Beside the wearer's waist, a walking exoskeleton has an aluminium bar on each side that carries the chest belt. Each bar is 40 mm wide and 225 mm long with 7 mm corners, and its inner face, the datum here, is drilled with rows of M6 threads, whose screws come in from the other face, and has a slot 7 mm wide. The two inner faces are 356 mm apart with the wearer between them. Design the lining for that face: it is pressed against the flank whenever the trunk sways, over clothing, and the wearer may not feel a sore starting. 240 are needed a year.

The lining has to hide two things, the rows of open threads and the bar's edges, and take little of the 356 mm between the bars.

Spacer fabric 6 mm thick bridges the holes and the slot without sinking into them, and it lets sweat dry. A pair leaves 344 mm for the wearer.

The outline is the bar's own with 1 mm more on each side: 42 mm wide, 225 mm long, with 8 mm corners. When the body presses from the side, the fabric meets it before the long metal edges do. More overhang would fold over and rub.

There are no holes in it, since every screw goes in from the bar's other face. Hook-and-loop tape holds it to the inner one. The piece is symmetrical, so one shape fits both sides. It is cut flat from sheet.

The model, in CadQuery:

```python
"""Upright pad. The face at z = 6 lies on the bar's inner face, and z = 0 is toward the wearer; y is the height above the hip joint."""

import cadquery as cq

UPRIGHT_W = 40
UPRIGHT_Z = (90, 315)
LINING_T = 6

result = (
    cq.Workplane("XY", origin=(0, sum(UPRIGHT_Z) / 2, 0))
    .rect(UPRIGHT_W + 2, UPRIGHT_Z[1] - UPRIGHT_Z[0])
    .extrude(LINING_T)
    .edges("|Z")
    .fillet(8)
)
```
